Under each leg of a rail guide block a strip closes the gap to the rail, against dust and lost grease, at 3 m/s and up to 80 °C; 100,000 a year. With x from the rail's centre plane and height from the block's underside, the rail's flank leans at 45 degrees from x 14.5 at height 0 to x 13 at 1.5. The 79 mm long steel leg has a rebate 1 mm deep reaching out to x 22.6, and in its floor, at x 19.65, a dovetail groove with a 2.8 mm neck, 1.5 mm depth and 30 degree flanks. Plastic caps carry the rebate on at both ends, undercut by 30 degrees at its outer edge, up to the wipers' backs 12.5 mm beyond the steel; on the way its depth falls evenly from 1 mm to 0.85 mm. Nothing may hang below the underside.

A rubbing lip that must also hold itself in place calls for a tough elastomer, so the strip is injection-moulded TPU.

- It is 1 mm thick, which fills the steel's rebate flush with the underside. In the caps' shallower rebate this thickness would be up to 0.15 mm too much, and the ends would be pressed out below the underside. So the upper face slopes there, and the thickness falls evenly from 1 mm at the steel's ends to 0.85 mm at the strip's own. Towards the rail it thins to 0.5 mm over 3 mm, and the flank lifts this lip by 0.5 mm, so it presses lightly. Lifted, its edge reaches 0.5 + 0.5 = 1 mm, which the caps' rebate lacks too; so that the lip isn't pinched there, its edge also thins evenly, from 0.5 mm at the steel's ends to 0.35 mm at the strip's own, where it reaches 0.5 + 0.35 = 0.85 mm.
- Two ribs 0.78 mm thick, or 0.9 mm measured across the strip, stand in the dovetail with a slot between them. They are 0.2 mm too wide on each side, so they spring against the flanks along 78 mm and need no glue or screws.
- The outer edge leans by 30 degrees and lies in the caps' undercuts, which hold up the ends.
- At 104.4 mm it is 0.2 mm too long at each end, so it stays pressed on the wipers.

The mould parts at the upper face; the ribs are soft enough to strip out.

The model, in OpenSCAD:

```openscad
// Bottom seal. The strip under the right leg and both caps. Its ribs hold it in the body's dovetail all along, and its outer edge lies in the caps' undercuts.

$fn = 96;

ROW_X = 13.5;
RETURN_X = 25.8;
TURN_X = (ROW_X + RETURN_X) / 2;
LENGTH = 79;
SEAL_GROOVE = [2.8, 1.5];
DOVETAIL = 30;
KEY_AIR = 0.3;
RECESS_AT = 12.5;
END_PLAY = 0.5;  // at each end of the ribs, which grow 0.3 there at 80 C
SEAL_T = 1;
SEAL_X = [14, 22.5];
SEAL_LIP = 3;
SEAL_TIP = 0.5;
SEAL_BUTT = 0.2;
SEAL_THIN = 0.15;  // the caps' rebate is this much shallower at the wipers
SEAL_RIB = 0.9;  // two springy ribs are drawn into the dovetail's flanks
SEAL_PRESS = 0.2;
eps = 0.01;

// The bottom seal's outer edge at this height; it leans like a dovetail's flank.
function seal_back(z) = SEAL_X[1] - (SEAL_T - z) * tan(DOVETAIL);

// The section of the right bottom seal, whose lip lies on the rail's flank; its upper face can lie lower by thin.
module seal_outline(bottom = 0, thin = 0) {
    lip = SEAL_X[0];
    top = SEAL_T - thin;
    polygon([
        [lip, bottom],
        [seal_back(bottom), bottom],
        [seal_back(top), top],
        [lip + SEAL_LIP, top],
        [lip, SEAL_TIP - thin]
    ]);
}

// The section of both ribs, which stand on y = 0 and are rooted eps below it.
module seal_ribs() {
    outer = SEAL_GROOVE[0] / 2 + SEAL_PRESS;
    inner = outer - SEAL_RIB;
    high = SEAL_GROOVE[1] - KEY_AIR;
    lean = high * tan(DOVETAIL);
    root = eps * tan(DOVETAIL);
    for (side = [0, 1])
        mirror([side, 0])
            polygon([
                [inner - root, -eps],
                [outer - root, -eps],
                [outer + lean, high],
                [inner + lean, high]
            ]);
}

rotate([90, 0, 0])
    union() {
        hull() {  // of full thickness along the steel, and thinning evenly from there to its ends
            linear_extrude(height = LENGTH, center = true)
                seal_outline();
            linear_extrude(height = LENGTH + 2 * (RECESS_AT + SEAL_BUTT), center = true)
                seal_outline(thin = SEAL_THIN);
        }
        linear_extrude(height = LENGTH - 2 * END_PLAY, center = true)
            translate([TURN_X, SEAL_T])
                seal_ribs();
    }
```
